Job: a see-through cover over a mower's lamp display, closing it into the sealed chassis. Datum: the display's centre on the lid's flat top, x to the rear, in mm.

The lamp board is 124 long and 144 wide, with its top at z 9.6. Screw heads at (±52, ±67) reach z 13.6. On it stands a light grid, 122 square, whose top slopes from z 19.5 in front to z 38 at the rear.

The lid has holes for 4.2 mm screws, put in from below, at (±52, ±78). A foam ring, 3 thick, lies under the cover's edge and should be squeezed to 2.

The moving hood passes above: stay below z 22 at the front edge and z 43 at the rear. Hose jets, frost and some sunlight through the hood are to be expected. We build 60,000 a year.

Light has to pass the roof, and water must not. Polycarbonate is clear and tough, and a polished injection mould gives the whole box in one shot, with walls of 2 mm and about 0.9° of draft.

The roof slopes with the light grid and clears it by 0.8 mm, so little light strays between neighbouring cells, and the hood above still has room. At its foot the box measures 132 × 174 mm. The longer side makes space for the screws outside the lamp board.

Four inner bosses take the screws from below, in holes that end under the roof, so none opens to the weather. The bosses stand 2 mm lower than the wall and rest on the lid. They set the foam's squeeze, however hard the screws are driven. Thin webs, 1.1 mm thick at their lower edge and up to 1.8 mm under the roof, carry each screw's pull from its boss to the nearest wall, which presses on the foam.

The screw holes are 3.7 mm wide at the mouth and narrow to 3.5 mm where the screws end, 10 mm up, so they average 3.6 mm. Polycarbonate tends to crack round a thread-forming screw unless the hole has about 0.85 of the screw's diameter, and 3.6 mm is 0.86 of 4.2 mm. Holes of 3.3 mm at the mouth would have 0.79 at best.

The model, in CadQuery:

```python
"""Matrix cover. A clear box that takes the matrix, which is the lamp display, into the sealed room. Its screws go in from inside the lid.
The brief's datum lies at x = -152, y = 0, z = 240 here."""

import math
import cadquery as cq

DRAFT = 1
PILOT = 3.7  # at the mouth; polycarbonate needs about 0.85 of the 4.2 mm screw along its thread
BOSS = 8.2
SIDES = (-1, 1)
LID_Z = 240
MATRIX_X = -152
MATRIX_CELLS = 10
MATRIX_PITCH = 12
BAFFLE_TOP = (259.5, 278)
MATRIX_HOLES = [(sx * 52, sy * 67) for sx in SIDES for sy in SIDES]
COVER_SIZE, COVER_WALL, COVER_SCREWS = (132, 174), 2, [(MATRIX_X + x, math.copysign(78, y)) for x, y in MATRIX_HOLES]
FOAM_T = 3
FOAM_FITTED = 2


def outline(z, shrink, blend):
    """The cover's plan at z, moved inward. A corner is rounded from so far before it to so far after it."""
    x, y = (size / 2 - shrink for size in COVER_SIZE)
    return (
        cq.Workplane("XY", origin=(MATRIX_X, 0, z))
        .moveTo(x, y - blend)
        .bezier([(x, y), (x - blend, y)], includeCurrent=True)
        .lineTo(-x + blend, y)
        .bezier([(-x, y), (-x, y - blend)], includeCurrent=True)
        .lineTo(-x, -y + blend)
        .bezier([(-x, -y), (-x + blend, -y)], includeCurrent=True)
        .lineTo(x - blend, -y)
        .bezier([(x, -y), (x, -y + blend)], includeCurrent=True)
        .close()
        .val()
    )


def lean(height, angle=DRAFT):
    return abs(height) * math.tan(math.radians(angle))


def boss(x, y, tip, root, d=BOSS, pilot=PILOT):
    """An upright round boss, d across at its tip and thicker toward its root. Its cored hole has half a degree of draft."""
    height = root - tip
    post = cq.Solid.makeCone(d / 2, d / 2 + lean(height), height, cq.Vector(x, y, tip), cq.Vector(0, 0, 1))
    cored = cq.Solid.makeCone(pilot / 2, pilot / 2 - lean(height, 0.55), height, cq.Vector(x, y, tip), cq.Vector(0, 0, 1))
    return cq.Workplane(obj=post).cut(cq.Workplane(obj=cored))


def web_to_wall(x, y, root, t=1.1, angle=0.6):
    """Takes a screw's pull from its boss to the nearest wall, which stands on a gasket."""
    tip = LID_Z + FOAM_T + 1
    start, end = 3, 20
    length, grow = end - start, 2 * lean(root - tip, angle)
    return (
        cq.Workplane("XY", origin=(x, y + math.copysign((start + end) / 2, y), tip))
        .rect(t, length)
        .workplane(offset=root - tip)
        .rect(t + grow, length + grow)
        .loft(ruled=True)
    )


def matrix_cover_body(depth):
    low, high = (z + 0.8 + COVER_WALL for z in BAFFLE_TOP)
    half, rise = COVER_SIZE[0] / 2 + 5, (high - low) / (MATRIX_CELLS * MATRIX_PITCH + 4)
    roof = [(MATRIX_X + s * half, (low + high) / 2 + s * half * rise - depth) for s in SIDES]
    foot = LID_Z + FOAM_FITTED - depth
    rings = [
        outline(foot, depth, 6 - depth),
        outline(high + 5, depth + lean(high - LID_Z), 6 - depth),
    ]
    under_roof = (
        cq.Workplane("XZ")
        .polyline([*roof, (roof[1][0], LID_Z - 5), (roof[0][0], LID_Z - 5)])
        .close()
        .extrude(300, both=True)
    )
    return cq.Workplane(obj=cq.Solid.makeLoft(rings, True)).intersect(under_roof)


cover = matrix_cover_body(0).cut(matrix_cover_body(COVER_WALL))
mid_wall = matrix_cover_body(COVER_WALL / 2)

for x, y in COVER_SCREWS:
    pin = cq.Workplane("XY", origin=(x, y, LID_Z)).circle(5).extrude(5)
    cover = cover.union(boss(x, y, LID_Z, 290).intersect(mid_wall.union(pin)))

for x, y in COVER_SCREWS:
    cover = cover.union(web_to_wall(x, y, 290).intersect(mid_wall))

result = cover
```
